A rotary feedthrough hangs from a robot by this piece, which is bolted on first; the rest is then drawn up against it by one central screw. Datum: centre of the robot face, z towards the robot.

- Robot: ISO 9409-1-40-4-M6, recess 25, four M6 at 45° and so on, 6 mm pin at 90°.
- Shaft: its end bears at z = -11.4 on a rim of 32 to 39 mm, cut into by four 8 mm screw pockets at radius 14, at 0° and so on. It has a 15 mm socket, 12 deep, opened to 16 for the first 5.5, and a 4 mm dowel at radius 11, 315°, standing 5.5 out.
- M10 screw from below, tip at z = -1.5, clamping with 22 to 33 kN.
- Bearing on the shaft: its inner ring, 40 to 43.6 mm, ends at z = -11.5 and must not be touched.
- Fixed housing: a 60 mm neck up to z = -11.5, and its top face at z = -17. A bought dust seal 60 × 67 × 2.5 runs on the neck.
- Load: 113 N m of tilting at the shaft's end.
- 400 a year, IP54.

The rim under this flange sees 33 kN / 215 mm² from the screw plus 64 MPa from tilting, together about 215 MPa. That is too near the yield of 6061, so I choose 7075-T6, turned on both sides and then drilled and milled.

The M6 heads must vanish before the shaft comes up. Their seats lie 5 mm below the robot face, so 6 mm heads end at 11 mm, 0.4 short of the shaft.

A hub of 14.97 mm enters the shaft's socket. Its last 6 mm are bored clear at 10.5 and only guide; the thread begins at z = -16.5. That gives the screw about 14 mm of thread, most of it in the flange's body. The hub's root has a 1 mm radius.

Outside the pad, a 61 mm recess clears the housing's neck, and the dust seal presses into a 67 mm seat. At diameter 72.5 that seat keeps a 2.75 mm wall. The dowel's hole is drilled from above and notches the spigot.

The model, in CadQuery:

```python
"""Robot flange."""

from math import cos, radians, sin, tan
import cadquery as cq


class Drilling:
    """A drilled hole; with size it is reamed."""

    def __init__(
        self,
        d,
        depth,      # to the end of the full diameter
        mouth=0,    # 90 degree countersink
        size=0,
        length=0,   # reamed depth
    ):
        self.d = d
        self.depth = depth
        self.mouth = mouth
        self.size = size
        self.length = length


DRILL_POINT = 140
EDGE = 0.5              # usual chamfer
SMALL_EDGE = 0.3
RUN_GAP = 0.5           # between rotor and stator faces
PILOT_PLAY = 0.03       # comes off each spigot
END_PLAY = 0.1          # keeps the flanges on the shaft's ends and off the inner rings
ISO_RADIUS, ISO_PILOT_D = 20, 25
ISO_ANGLES, ISO_PIN_ANGLE = (45, 135, 225, 315), 90
ISO_PIN = Drilling(5.8, 8, 6.6, 6, 7)
TOOL_H, RING_H, HOUSING_H, FLANGE_H = 18.5, 21, 42.5, 16.5
RING_Z = TOOL_H + RUN_GAP
HOUSING_Z = RING_Z + RING_H
FLANGE_Z = HOUSING_Z + HOUSING_H + RUN_GAP + FLANGE_H
SHAFT_Z = 30
BEARING_W = 7
INNER_SHOULDER_D = 43.6
TRACK_L = 40.5
SHAFT_PILOT_L = 3.5
TRACK_FROM = SHAFT_PILOT_L + BEARING_W
TRACK_TO = TRACK_FROM + TRACK_L
SHAFT_L = TRACK_TO + BEARING_W + END_PLAY
HUB_D = 15
DOWEL_D = 4
DOWEL_FIT = 0.02       # dowels are this tight in one piece and this free in the other
DOWEL_FREE = Drilling(3.8, 7.5, 4.6, DOWEL_D + DOWEL_FIT, 6.5)
FLANGE_DOWEL_AT = (11, 315)
TOP_TRACK_D = 60
DUST_SECTION = 3.5
DUST_W = 2.5
TOP_DUST_SEAT_D = TOP_TRACK_D + 2 * DUST_SECTION
FLANGE_D, FLANGE_EDGE = 72.5, 2
SPIGOT_H, SPIGOT_EDGE, SPIGOT_ROOT_R = 4.5, 1, 0.4
FLANGE_SEAT = FLANGE_Z - SHAFT_Z - SHAFT_L      # depth of the pad that bears on the shaft
FLANGE_RECESS_D, FLANGE_RECESS = TOP_TRACK_D + 2 * RUN_GAP, FLANGE_SEAT - RUN_GAP
HUB_END, HUB_NECK_D, HUB_ROOT_R = 22.5, 15.2, 1
HUB_BORE_D, TIE_THREAD_END = 10.5, 16.5     # the hub's end is only a pilot: the thread begins near the flange's body
BOLT_HOLE = Drilling(6.6, 7, 7.2)
BOLT_SEAT_D, BOLT_SEAT = 11, 5
NOTCH_D = 5
FLANGE_DOWEL = Drilling(3.8, FLANGE_SEAT + 1.5, 4.6, DOWEL_FREE.size, FLANGE_SEAT + 0.5)
TIE_D = 10
TIE_MOUTH = 10.8


def polar(radius, angle):
    return radius * cos(radians(angle)), radius * sin(radians(angle))


def circle_of(radius, angles):
    return [polar(radius, angle) for angle in angles]


def turned(*outline):
    """A turned piece, from the (diameter, z) corners of its half section."""
    return (
        cq.Workplane("XZ")
        .polyline([(d / 2, z) for d, z in outline])
        .close()
        .revolve(360, (0, 0, 0), (0, 1, 0))
    )


def drills(hole, points):
    """Tools that cut a Drilling down from each point."""
    neck = hole.size or hole.d
    outline = [(0, 0), (hole.mouth, 0), (neck, (neck - hole.mouth) / 2)] if hole.mouth else [(0, 0), (neck, 0)]
    if hole.size:
        outline += [(hole.size, -hole.length), (hole.d, -hole.length)]
    outline += [(hole.d, -hole.depth), (0, -hole.depth - hole.d / 2 / tan(radians(DRILL_POINT / 2)))]
    drill = turned(*outline).val()
    return cq.Workplane("XY").pushPoints(points).eachpoint(lambda loc: drill.moved(loc))


SPIGOT_D, FLANGE_HUB_D = ISO_PILOT_D - PILOT_PLAY, HUB_D - PILOT_PLAY
FLANGE_TOP_SIDE = [
    (SPIGOT_D - 2 * SPIGOT_EDGE, SPIGOT_H), (SPIGOT_D, SPIGOT_H - SPIGOT_EDGE), (SPIGOT_D, 0),
    (FLANGE_D - 2 * FLANGE_EDGE, 0), (FLANGE_D, -FLANGE_EDGE)]
FLANGE_UNDERSIDE = [
    (FLANGE_HUB_D - 2 * EDGE, -HUB_END), (FLANGE_HUB_D, -HUB_END + EDGE), (FLANGE_HUB_D, -FLANGE_H),
    (FLANGE_D - 2 * SMALL_EDGE, -FLANGE_H), (FLANGE_D, -FLANGE_H + SMALL_EDGE)]
HUB_BORE = [(HUB_BORE_D + 2 * SMALL_EDGE, -HUB_END), (HUB_BORE_D, SMALL_EDGE - HUB_END), (HUB_BORE_D, -TIE_THREAD_END - (HUB_BORE_D - TIE_D) / 2)]


def round_edge(part, d, z):
    """The circular edge of diameter d at height z."""
    return part.edges("%CIRCLE").filter(lambda edge: abs(2 * edge.radius() - d) + abs(edge.Center().z - z) < 0.001)


sink = (TIE_MOUTH - TIE_D) / 2
flange = turned(
    (TIE_D, SPIGOT_H - sink), (TIE_MOUTH, SPIGOT_H), *FLANGE_TOP_SIDE, *FLANGE_UNDERSIDE[::-1],
    *HUB_BORE, (TIE_D, -TIE_THREAD_END))
flange = round_edge(flange, SPIGOT_D, 0).fillet(SPIGOT_ROOT_R)

# Recess over the housing's neck, with the pad that bears on the shaft and the dust seal's seat
flange = flange.cut(turned(
    (HUB_NECK_D, -FLANGE_H), (HUB_NECK_D, -FLANGE_SEAT), (INNER_SHOULDER_D, -FLANGE_SEAT),
    (INNER_SHOULDER_D, -FLANGE_RECESS), (FLANGE_RECESS_D, -FLANGE_RECESS), (FLANGE_RECESS_D, DUST_W - FLANGE_H),
    (TOP_DUST_SEAT_D, DUST_W - FLANGE_H), (TOP_DUST_SEAT_D, SMALL_EDGE - FLANGE_H),
    (TOP_DUST_SEAT_D + 2 * SMALL_EDGE, -FLANGE_H)))
flange = round_edge(flange, HUB_NECK_D, -FLANGE_SEAT).fillet(HUB_ROOT_R)

bolts = circle_of(ISO_RADIUS, ISO_ANGLES)
bolt_seats = (
    cq.Workplane("XY", origin=(0, 0, -BOLT_SEAT))
    .pushPoints(bolts)
    .circle(BOLT_SEAT_D / 2)
    .extrude(-FLANGE_H)
)
flange = (
    flange
    .cut(drills(BOLT_HOLE, bolts))
    .cut(bolt_seats)
    .cut(drills(ISO_PIN, [polar(ISO_RADIUS, ISO_PIN_ANGLE)]))
)

# The dowel's hole notches the spigot
dowel = polar(*FLANGE_DOWEL_AT)
notch = cq.Workplane("XY").center(*dowel).circle(NOTCH_D / 2).extrude(SPIGOT_H)
flange = flange.cut(notch).cut(drills(FLANGE_DOWEL, [dowel]))

result = flange
```
